A hopper feeds small loose parts into a chute. This part is its front end. It sets the hopper's cross-section, since the two side walls, of 1 mm stainless sheet, follow its edges, and the hopper hangs from it.

x runs outward from the machine's mid-plane, z up from the outlet:

- Outlet: x 58 to 120, straight up to z 39, where it dips into the chute.
- Rim: z 249. A second hopper stands beyond x 0, a column beyond x 160.
- At least 5 litres in a hopper 202 mm long inside.
- Parts must slide down by themselves: slopes of 60° or more.
- In front lies a 4 mm steel plate with M4 countersunk screws at (56, 99) and (30, 170), driven from the front.
- Each screw takes up to 140 N in the part's plane.
- An ear on the hopper's outer wall is screwed to the column's back at z 219, and keeps the hopper from tipping.
- Dry parts, hands inside when cleaning.
- 300 a year.

The outline is the design here. Both sides start upright at the outlet and lean out at just over 60°: the inner one to x 0.5, the outer one to x 152, which leaves 8 mm to the column. From there they rise straight to the rim. The section is about 29,800 mm² inside the walls; times 202 mm, that is 6.0 litres.

I cut it from 1 mm 304 sheet, the same as the side walls, so the seams weld evenly and can be polished smooth for parts and hands. The corners have radii of 1 and 2 mm where the walls bend, so the edges meet without gaps.

The screws come from the front and nobody should hold nuts inside, so two 5.4 mm holes take pressed-in nuts. These must be the hardened kind for stainless sheet, as ordinary ones are too soft to bite into 304. 140 N on 5.4 x 1 mm is 26 MPa of bearing stress, so the thin sheet needs no doubler. A laser blank does it all, without a fold, but it leaves the rim and the outlet sharp where hands reach in. So these two edges are broken by 0.3 mm on both faces before welding, which leaves 0.4 mm of the sheet's thickness flat between. The sides stay square for the seams. The breaks are noted in the program, not drawn.

The model, in OpenSCAD:

```openscad
// Hopper front.

$fn = 96;

eps = 0.01;
clinch_hole = 5.4;
hanger_screws = [[56, 290], [30, 361]];  // x, z
hopper_t = 1;
hopper_w = 152;
hopper_top = 440;
hopper_neck = 230;
hopper_bottom = 191;
spout_xs = [58, 120];  // the spout dips into the chute, and leaves a bed 20 deep between walls of 54
hopper_outer = [[hopper_w, hopper_top], [hopper_w, 286], [spout_xs[1], hopper_neck], [spout_xs[1], hopper_bottom]];  // x, z
hopper_inner = [[0.5, hopper_top], [0.5, 335], [spout_xs[0], hopper_neck], [spout_xs[0], hopper_bottom]];

function unit(v) = v / norm(v);

// The points of a corner at here, rounded between its neighbours back and ahead.
function rounded(back, here, ahead, radius, steps = 12) =
    radius == 0 ? [here] :
    let (
        u = unit(back - here),
        v = unit(ahead - here),
        half = acos(u * v) / 2,
        inward = unit(u + v),
        across = unit(u - v),
        centre = here + inward * radius / sin(half)
    )
    [for (i = [0 : steps])
        let (a = (90 - half) * (1 - 2 * i / steps))
        centre + radius * (across * sin(a) - inward * cos(a))];

// A face through the corners [x, y], each rounded to its radius.
module outline(corners, radii) {
    n = len(corners);
    polygon([for (k = [0 : n - 1])
        each rounded(corners[(k + n - 1) % n], corners[k], corners[(k + 1) % n], radii[k])]);
}

// Flat in x and y, where y is the height above the outlet. The z values in the constants count from the bench, with the outlet at 191.
module hopper_end(screws) {
    edge = concat(hopper_outer, [for (i = [len(hopper_inner) - 1 : -1 : 0]) hopper_inner[i]]);
    difference() {
        linear_extrude(hopper_t, center = true)
            outline([for (p = edge) p - [0, hopper_bottom]],
                    hopper_t * [0, 2, 1, 0, 0, 1, 2, 0]);
        for (p = screws)
            translate([p[0], p[1] - hopper_bottom, 0])
                cylinder(d = clinch_hole, h = hopper_t + 2 * eps, center = true);
    }
}

hopper_end(hanger_screws);
```
